A welded fork pushes the idler of a rubber track backward to tension it; this part is one of its two arms. Measure from the face where the tension screw presses on the fork's back, a bar 25 mm thick, 60 mm high and 117 mm wide, to whose end the arm is welded. The idler's axis lies 123 mm behind that face, and its axle carries a standing sleeve of 32 mm diameter on each side. Between the idler's hub and the frame's cheek there are 14 mm for the arm. The idler has to go in and out from behind with the fork in place. At peak drive both runs of the track pull with 7.4 kN, so each arm passes on 7.4 kN. It works in mud; 160 are needed a year.

The arm only has to carry a push from the back to the sleeve, so a flat plate will do. It is laser-cut from 9.5 mm mild steel S235, which leaves 4.5 mm of the 14 for play on both sides and welds readily to the back.

A slot of 32.2 mm, open to the rear, takes the sleeve. Its round end bears on half the sleeve, and the idler slides in from behind. The tongues reach 14 mm past the axis and keep the sleeve from riding up or down.

The bearing pressure is 7,400 / (32 x 9.5) = 24 MPa. Ahead of the slot the full 60 x 9.5 mm section sees 13 MPa.

The plate is as high as the back. It starts 5 mm behind the screw's face and so overlaps the back by 20 mm, with a step at the front for a weld.

CAD program (OpenSCAD, mm):

```openscad
// Fork arm.

$fn = 96;

FLAT = 9.53;
END_X = 798;
SLEEVE_D = 32;
FORK_X = 675;
FORK_H = 60;

FORK_REACH = END_X - FORK_X;

module slot(length, d) {
    hull()
        for (x = [-length / 2, length / 2])
            translate([x, 0]) circle(d = d);
}

module fork_arm() {
    linear_extrude(FLAT)
        difference() {
            translate([5, -FORK_H / 2]) square([FORK_REACH + 14 - 5, FORK_H]);
            translate([FORK_REACH + 20.1, 0]) slot(40, SLEEVE_D + 0.2);
        }
}

fork_arm();
```
